To zero a robot axis, a service engineer puts a probe on a small cartridge and pushes a pin down into a 90° notch, 5 mm wide, on the neighbouring link. You're designing that pin.

Take the cartridge's lower end as zero. It has a 3 mm bore for the first 12 mm, then a 5 mm bore. A spring sits on the step between them, 4.6 mm outside, 3.8 mm inside and 11 mm long as fitted. It lifts the pin against a screw plug whose end is at 26 mm. The notched face passes 5 or 6 mm below zero, depending on the axis. At rest the pin must clear it by at least 2.5 mm. It has to slide freely after years in a damp, dusty shop without grease. The load is only the spring and a light probe. There are three in each robot, so 3,600 a year.

It is a headed pin, and 3,600 a year of so plain a shape suits cold heading from wire: quick, with no swarf. Stainless 304 keeps it free in damp air without grease. Tumbling takes off the burrs.

The shank is 2.9 mm, with 0.1 mm of play in its bore. Its 25 mm length is 12 through the guide, 11 through the spring and 2 standing out below. That leaves 3 or 4 mm to the notched face at rest.

The head is 4.8 mm across and 3 mm thick. Its 0.3 mm chamfer leaves a flat 4.2 mm across underneath, which meets the inner half of the spring's end; the 0.4 mm spring wire can't slip past, as the gap beside the head is 0.2 mm at most. The head slides in the 5 mm bore, and fills the space between spring and plug. It takes about 8 mm of wire, 2.8 diameters, which is too much to upset cleanly in one blow, so it is formed in two.

The part in build123d (millimetres):

```python
"""Gauge pin. Its lower tip is at z = 0, which at rest lies 2 below the cartridge's lower end."""

import math
from build123d import *

class Sizes:
    """The named sizes of one feature."""

    grooves = undercuts = ()  # of a turned piece, outside and inside: diameter, from, to
    nose = funnel = 0  # its lead-in chamfers: outside at its first end, inside at its last
    cone = 0  # the length over which its second step rises from the first

    def __init__(self, **sizes):
        self.__dict__.update(sizes)


X = Vector(1, 0, 0)
Z = Vector(0, 0, 1)
O = Vector(0, 0, 0)
EDGE = 0.3  # chamfer on turned edges
GAUGE_PIN = Sizes(outside=((2.9, 25), (4.8, 3)), inside=())


def seat(at, way, across=None):
    """The plane through a point whose z is the given way."""
    way = Vector(way).normalized()
    return Plane(Vector(at), across or (Z if abs(way.X) > 0.99 else X - way * way.X), way)


def outline(*runs):
    """A face bounded by points in turn; a list of points among them is one smooth curve."""
    runs = [run if isinstance(run, list) else [run] for run in runs]
    with BuildSketch() as sketch:
        with BuildLine():
            for run, following in zip(runs, runs[1:] + runs[:1]):
                if len(run) > 1:
                    Spline(*run)
                if math.dist(run[-1], following[0]) > 1e-6:
                    Line(run[-1], following[0])
        make_face()
    face = sketch.face()
    return face if face.normal_at().Z > 0 else -face


def rod(d, start, end, at=O, way=Z):
    return Solid.make_cylinder(d / 2, end - start, seat(Vector(at) + way * start, way))


def stepped(steps, side, edge, ends=(0, 0), cone=0):
    """The (radius, level) line along turned steps, its outer corners chamfered, more so at the ends that lead in; side is 1 outside and -1 inside."""
    points, level = [], 0
    for k, (d, length) in enumerate(steps):
        for j, z, way in ((k - 1, level, 1), (k + 1, level + length, -1)):
            at_end = not 0 <= j < len(steps)
            size = at_end and ends[j > 0] or edge
            proud = d and edge and (at_end or side * (d - steps[j][0]) > 4 * edge)
            if cone and (k, j) == (1, 0):
                points.append((d / 2, z + cone))
            else:
                points += [(d / 2 - side * size, z), (d / 2, z + way * size)][::way] if proud else [(d / 2, z)]
        level += length
    return points


def turned(sizes, edge=EDGE):
    """Turns the outside, bores the inside, and cuts the grooves in both."""
    for steps, side, ends, cone, mode in ((sizes.outside, 1, (sizes.nose, 0), sizes.cone, Mode.ADD), (sizes.inside, -1, (0, sizes.funnel), 0, Mode.SUBTRACT)):
        run = []
        for point in [*stepped(steps, side, edge, ends, cone), (0, 0)]:
            if point[0]:
                run.append(point)
            elif run:
                revolve(Plane.XZ * outline((0, run[0][1]), *run, (0, run[-1][1])), Axis.Z, mode=mode)
                run = []
    for d, start, end in sizes.grooves:
        add(rod(2 * d, start, end) - rod(d, start, end), mode=Mode.SUBTRACT)
    for undercut in sizes.undercuts:
        add(rod(*undercut), mode=Mode.SUBTRACT)


with BuildPart() as pin:
    turned(GAUGE_PIN)

result = pin.part
```
